The cradle holds up a breaker's spring toggle until a latch lets it go. Positions are in mm from its pivot, latched: towards the load end, then towards the front.

It turns on a 4 mm pin between sleeves 2.2 apart. The toggle's links hang on a 4 mm rivet at 15/6 and push it frontwards with 400 N, along a line 13.6 from the pivot. The latch's hook comes from the load end and holds the cradle about 31.6 out. The hook's tip is at 30.5/-3.4, and its underside slopes 15° back towards the load end.

Released, the cradle must fly 16° frontwards to a 4 mm stop pin at 31.6/16.9, and hold the sprung latch aside meanwhile. To reset, a 3 mm lever pin moves from 23.1/10.2 to 31/7, pressing with up to 300 N, and must drive the cradle 1.5° past latched.

Joints are greased. 200,000 a year.

Everything the cradle does lies in one plane, so it is a flat 2 mm blank with 0.1 mm of play on each side between its sleeves. The nose carries 400 x 13.6/31.6 = 170 N, always on the same small face, and the reset pin rubs along another. I use 16MnCr5, case hardened for wear over a tough core.

The nose's face slopes 15° to match the hook, so the load itself throws the latch aside. It is ground after hardening, because release depends on it.

Beyond that face the nose follows a 33 mm arc about the pivot for 20°. The cradle travels 17.5°, so the latch rides on the arc and can drop in only when the cradle is fully down.

The flank under the reset pin is curved to follow the pin's path as both parts turn. A flat pad beside it meets the stop pin at 16°. Both pivot holes are 4.15 mm for 4 mm pins.

The model, in CadQuery:

```python
"""Cradle, latched, with its pivot at the origin: Y runs away from the load end, Z towards the front.

Points are y + z j; those named _AT are measured from the middle of the breaker's back,
RESET_EYE from the lever's pivot and HOOK from the latch's.
"""

from math import cos, radians, sin, tan
import cadquery as cq

CRADLE_T = 2
PIN = 3
AXLE = 4
FIT = 0.15
LEVER_AT = 0.5 + 35j
CRADLE_AT = 18 + 50j
LATCH_AT = -18.5 + 33j
NOSE_R = 33
LINK_EYE = -15 + 6j
RESET_EYE = -10.7 + 23.5j
HOOK = 5.5 + 14j
HOOK_R = 0.5
HOOK_SLOPE = 15  # degrees of the latching faces, so that the cradle throws the latch aside even when dry
TRIPPED = -12
RESET = 6.9
THROW = 16
OVERTHROW = 1.5


def turned(point, angle):
    return point * complex(cos(radians(angle)), sin(radians(angle)))


def yz(point):
    return point.real, point.imag


def ramp():
    """The face of the cradle on which the reset pin runs, from tripped to reset."""
    start, middle, end = (turned(LEVER_AT + turned(RESET_EYE, TRIPPED + share * (RESET - TRIPPED)) - CRADLE_AT,
                                 THROW - share * (THROW + OVERTHROW)) for share in (0, 0.5, 1))
    corner = 2 * middle - (start + end) / 2
    under = PIN / 2 * (end - start) / abs(end - start) * 1j
    return [(*yz(point + under), r) for point, r in ((1.7 * start - 0.7 * corner, 2), (corner, 12), (1.4 * end - 0.4 * corner, 0.8))]


def hook_face(y, origin=LATCH_AT):
    """The point of the latching faces that lies y from the latch's pivot, seen from origin."""
    z = HOOK.imag - HOOK_R / cos(radians(HOOK_SLOPE)) + (y - HOOK.real) * tan(radians(HOOK_SLOPE))
    return yz(LATCH_AT + complex(y, z) - origin)


NOSE = [(*yz(turned(NOSE_R - 0.6j, 188)), 0.4), (*yz(turned(NOSE_R / cos(radians(10)), 198)), NOSE_R),
        (*yz(turned(NOSE_R + 1.7j, 208)), 1)]  # an arc on which the tripped latch rides
CRADLE = [(4.5, -4.5, 4), (4.5, 4.5, 4), (-5, 4.5, 5), (-12.7, 10.2, 4.1), (-19.2, 10.2, 4), (-19.2, 0.6, 2), *ramp(),
          (-33.5, 5.5, 1), (-36.2, 5.5, 1), (-36.2, 2, 1), (-29, 1, 1.5), (*hook_face(7.5, CRADLE_AT), 0.5), *NOSE,
          (-25.8, -17, 1), (-25.8, -8, 4), (-13, -4.5, 5)]


def plate(corners, t, holes=(), plane="YZ"):
    """An outline with rounded corners and (centre, diameter) holes, t thick about the plane."""
    points = [corner[:2] for corner in corners]
    sketch = cq.Sketch().polygon([*points, points[0]])
    for x, y, r in corners:
        if r:
            sketch.reset().vertices(cq.selectors.NearestToPointSelector((x, y, 0))).fillet(r)
    for centre, d in holes:
        sketch.reset().push([centre]).circle(d / 2, mode="s")
    sketch.reset()
    return cq.Workplane(plane).workplane(offset=-t / 2).placeSketch(sketch).extrude(t)


CRADLE_HOLES = [((0, 0), AXLE + FIT), (yz(LINK_EYE), AXLE + FIT)]

result = plate(CRADLE, CRADLE_T, CRADLE_HOLES)
```
